A saw's tilting unit is read and locked at the front of its cabinet. This plate covers the opening there, shows the angle and is what the unit is clamped to. The datum is the tilt axis, seen from the front, with x to the right and z up.

1. The opening runs from x = −84 to 92 and from z = −165 up to the table at z = −25.
2. There are M5 threads at x = −130 and 102, z = −207 and −45.
3. A 10 mm height shaft stands at x = −28, z = −140 when upright, and swings 45 degrees to the right about the axis.
4. An M6 locking stud swings on a 70 mm radius, from 38 degrees left of straight down to 7 degrees right. A 14 mm boss behind and an 18 mm washer in front grip the plate.
5. A pointer 9 mm wide and 1 mm thick passes through at 66.5 to 67.5 mm from the axis, from 22.5 degrees left to 22.5 right.
6. Quantity: 1,500 a year, for a dusty workshop.

Two things swing through this plate and one clamps on it, so it is a flat sheet with two arc slots about the tilt axis. DC01 steel, 2 mm thick, is cut by laser and powder coated. The scale is engraved by laser after that, because the coat would nearly fill lines 0.3 mm wide; white paint in the lines makes them plain and keeps out rust.

The clamp squeezes the plate between boss and washer. Its force passes through the thickness and does not bend the sheet across the 176 mm opening.

The height shaft's slot is 16 mm wide on a 142.8 mm radius, with 3 mm either side of the shaft. The lock's slot is 8 mm wide, which leaves 1 mm each side of the stud. It runs on to 26.5 degrees on the right, because the pointer shares it and needs room for half its width.

Ten lines, one every 5 degrees, start 6 mm outside the lock's radius; those at 0, 15, 30 and 45 are longer. The plate measures 256 × 190 mm and overlaps the opening at both sides and below; it ends 7 mm under the table.

The part in CadQuery (millimetres):

```python
"""Faceplate. The origin lies on the tilt axis, at the plate's back; y is the brief's z, and z runs forward."""

from math import atan2, cos, degrees, radians, sin
import cadquery as cq

WALL_T = 2
BASE_Z, BASE_H, BODY_H = 25, 480, 310
BODY_Z = BASE_Z + BASE_H
FACEPLATE_W, FACEPLATE_Z, FACEPLATE_H = 256, 618, 190
FACEPLATE_BOLTS = [(x, z) for x in (-116, 116) for z in (633, 795)]
TABLE_H = 35
TOP = BODY_Z + BODY_H + TABLE_H
BLADE_X, TILT_SHIFT, TILT_DROP, TILT = 26, 12, 10, 45  # the tilt axis lies 12 left of the saw blade and 10 under the table's top
AXIS_X = BLADE_X - TILT_SHIFT
SCREW = cq.Vector(-40, 0, -140)
LOCK_R = 70
LOCK_ANGLE = -38
X = cq.Vector(1, 0, 0)


def swung(radius, angle):
    """A point below an axis, swung to the right."""
    return radius * sin(radians(angle)), -radius * cos(radians(angle))


def arc_slot(radius, start, end, width):
    """A slot below the origin, between two angles of swing."""
    inner, outer = radius - width / 2, radius + width / 2
    middle = (start + end) / 2
    return (
        cq.Workplane("XY")
        .moveTo(*swung(outer, start))
        .threePointArc(swung(outer, middle), swung(outer, end))
        .tangentArcPoint(swung(inner, end), relative=False)
        .threePointArc(swung(inner, middle), swung(inner, start))
        .tangentArcPoint(swung(outer, start), relative=False)
        .close()
        .extrude(WALL_T)
    )


def faceplate_ticks(z, width=0.3):
    marks = cq.Workplane("XY", origin=(0, 0, z))
    for a in range(0, TILT + 1, 5):
        r0, r1 = LOCK_R + 6, LOCK_R + (16 if a % 15 == 0 else 12)
        angle = a - TILT / 2
        marks = marks.moveTo(*swung((r0 + r1) / 2, angle)).slot2D(r1 - r0 + width, width, angle - 90)
    return marks.extrude(-0.3)


axis, screw = TOP - TILT_DROP, SCREW + X * TILT_SHIFT
start = degrees(atan2(screw.x, -screw.z))

bolt_holes = (
    cq.Workplane("XY")
    .pushPoints([(x - AXIS_X, z - axis) for x, z in FACEPLATE_BOLTS])
    .circle(5.5 / 2)
    .extrude(WALL_T)
)

plate = (
    cq.Workplane("XY")
    .box(FACEPLATE_W, FACEPLATE_H, WALL_T, centered=False)
    .edges("|Z")
    .fillet(4)
    .translate((-FACEPLATE_W / 2 - AXIS_X, FACEPLATE_Z - axis, 0))
    .cut(bolt_holes)
    .cut(arc_slot(screw.Length, start, start + TILT + 1, 16))
    .cut(arc_slot(LOCK_R, LOCK_ANGLE, TILT / 2 + 4, 8))
    .cut(faceplate_ticks(WALL_T))
)

result = plate
```
